An upright motor and the bearing housing on top of it need two legs to an instrument's floor. A needle arm above them tips the group at every injection.

Heights are from the floor:
- The motor's flange lies from 24 to 29 mm and has 4.5 mm holes, 33.3 mm from the motor's axis. The motor's body below it is 56.4 mm across.
- The housing above has a 4.5 mm hole up to 37 mm, then an M4 thread up to 46.5 mm, with free space over it.
- The leg must also clamp motor and housing together.
- An M4 screw comes up through the floor.
- Load is 50 N, pull or push, a million times.
- The leg is fitted from below, with no room for a spanner beside the motor.
- 800 a year.

One turned piece can be both leg and clamp screw. The leg is 24 mm long, and its shoulder bears on the flange's underside. Above it a 4 mm stud, 25 mm long, passes flange and clearance hole and fills the housing's thread. Only its top 14 mm is threaded.

The stock is 5/16 inch stainless 303 bar, left at its own diameter of 7.94 mm. That leaves 1.2 mm to the motor's body and a good ring of contact round the 4.5 mm hole. The load hardly matters for strength: 50 N on the thread's stress area of 8.8 mm² is 6 MPa.

The foot has an M4 thread 10 mm deep for the floor's screw. Since no spanner fits, a slot 1.6 mm wide and 1.6 deep crosses the foot, and the post is driven from below like a large screw.

The model, in build123d:

```python
"""Motor post. From the floor. Its stud clamps the lift motor's flange to the swing housing."""

import math
from collections import namedtuple
from build123d import *

Z = Vector(0, 0, 1)
PITCH = {2: 0.4, 2.5: 0.45, 3: 0.5, 4: 0.7}
TAP_DRILL = {2: 1.6, 2.5: 2.05, 3: 2.5, 4: 3.3}
DRILL_POINT = 118
CONE = math.tan(math.radians(90 - DRILL_POINT / 2))  # the slope of a drill's point
LEAD_IN = 0.3
Motor = namedtuple("Motor", "front stack length rotor leads")  # lengths of front bell, stack and motor; rotor and leads' grommet along z
LIFT_SIZE = Motor(10.5, 7, 28, (-21, -6), (-16, -7))  # a short stack
MOTOR_FLANGE_T = 5
MOTOR_Z = LIFT_SIZE.length + 1  # the lift motor's face: it hangs clear of the floor
POST_D, POST_L, POST_THREAD = 7.938, MOTOR_Z - MOTOR_FLANGE_T, 10  # 5/16 inch bar; two posts take the piercing moment to the instrument's floor
POST_STUD_L = 25
SLOTTED_W, SLOTTED_DEEP = 1.587, 0.8  # the driver's slot across the foot, cut to twice this depth


def outline(corners, plane=Plane.XY):
    """A sketch through corners (u, v) or (u, v, radius)."""
    with BuildSketch() as shape:
        Polygon(*[c[:2] for c in corners], align=None)
        for u, v, radius in (c for c in corners if len(c) > 2):
            fillet(shape.vertices().sort_by_distance((u, v, 0))[0], radius)
    return plane * shape.sketch


def box_corners(u0, u1, v0, v1):
    return [(u0, v0), (u1, v0), (u1, v1), (u0, v1)]


def turned(profile):
    """Revolves the profile (radius, z) about z."""
    revolve(outline(profile, Plane.XZ), Axis.Z)


def point_length(d):
    return d / 2 * CONE


def drilled(at, along, d, depth, lead=0.0, point=False):
    """A hole from at, with a 45 degree lead-in and the drill's point if asked."""
    mouth = [(d / 2 + lead, 0), (d / 2, lead)] if lead else [(d / 2, 0)]
    frame = Plane(at, z_dir=along)
    section = outline([(0, 0), *mouth, (d / 2, depth), (0, depth + point * point_length(d))], Plane(at, x_dir=frame.x_dir, z_dir=-frame.y_dir))
    revolve(section, Axis(at, along), mode=Mode.SUBTRACT)


def core_depth(m, depth):
    return round(depth + 2 * PITCH[m], 1)


def tapped(at, along, m, depth):
    """A blind tapped hole over its tap drill."""
    drilled(at, along, TAP_DRILL[m], core_depth(m, depth), point=True)
    drilled(at, along, m, depth)


def driver_slot(across, z, wide, deep):
    """A slot across the end at z; it runs down if `deep` is negative."""
    extrude(outline(box_corners(-wide / 2, wide / 2, -across, across), Plane.XY.offset(z)), deep, dir=Z, mode=Mode.SUBTRACT)


post, stud, top = POST_D / 2, 2, POST_L + POST_STUD_L
with BuildPart() as part:
    turned([(0, 0), (post - LEAD_IN, 0), (post, LEAD_IN), (post, POST_L), (stud, POST_L), (stud, top - 0.5), (stud - 0.5, top), (0, top)])  # M4
    tapped((0, 0, 0), Z, 4, POST_THREAD)  # M4, for the instrument's floor
    driver_slot(POST_D, 0, SLOTTED_W, 2 * SLOTTED_DEEP)

result = part.part
```
